Needed: 1,500 a year of the follower that a spring presses onto the snap cam of a changeover switch. It runs on a pin in a forked lever.

- Pin: hardened, 5 mm diameter.
- Fork: cheeks 7.5 mm apart, rounded to 6 mm radius about the pin. They must not touch the cam.
- Cam: tempered steel, 6.35 mm thick, centred between the cheeks. Its crests have a 3 mm radius.
- Valley: two convex flanks of 16.85 mm radius, centred 13.8 mm out from the cam's axis and 14.12 mm to either side. With the follower resting on both, the pin must lie 32.4 mm from the cam's axis, which sets the spring's length.
- The end of the spring sits on the lever, 7.6 mm behind the pin's axis.
- Spring force: 113 N in the valley, 206 N on a crest.
- Life: 2,000 changes, each over two crests, in bearing grease.

The valley sets the diameter. With 13 mm, the pin lies √((6.5 + 16.85)² - 14.12²) + 13.8 = 32.4 mm from the cam's axis, as asked. The roller then stands 0.5 mm proud of the fork's cheeks, so they miss the cam even if the fork shifts sideways, and clears the spring by 1.1 mm.

It is 7 mm wide. That leaves 0.25 mm to each cheek, and the roller still covers the whole 6.35 mm cam when it floats to one side. The 5.2 mm bore turns freely on the 5 mm pin.

Contact on the crest is the hard duty. There 206 N on 6.35 mm is 32.4 N/mm, and radii of 6.5 and 3 mm combine to 2.05 mm: √(32.4 x 115,400 / (π x 2.05)) = 760 MPa. I therefore turn the roller from 100Cr6 bearing steel and harden it in oil to 58 HRC.

CAD program (FreeCAD, mm):

```python
"""Roller."""

import FreeCAD as App
import Part
from FreeCAD import Vector

ROLLER = (13, 5.2, 7)


def rod(d, z0, z1):
    return Part.makeCylinder(d / 2, z1 - z0, Vector(0, 0, z0))


def ring(outside, inside, height):
    return rod(outside, 0, height).cut(rod(inside, 0, height))


result = ring(*ROLLER)
Part.show(result)
```
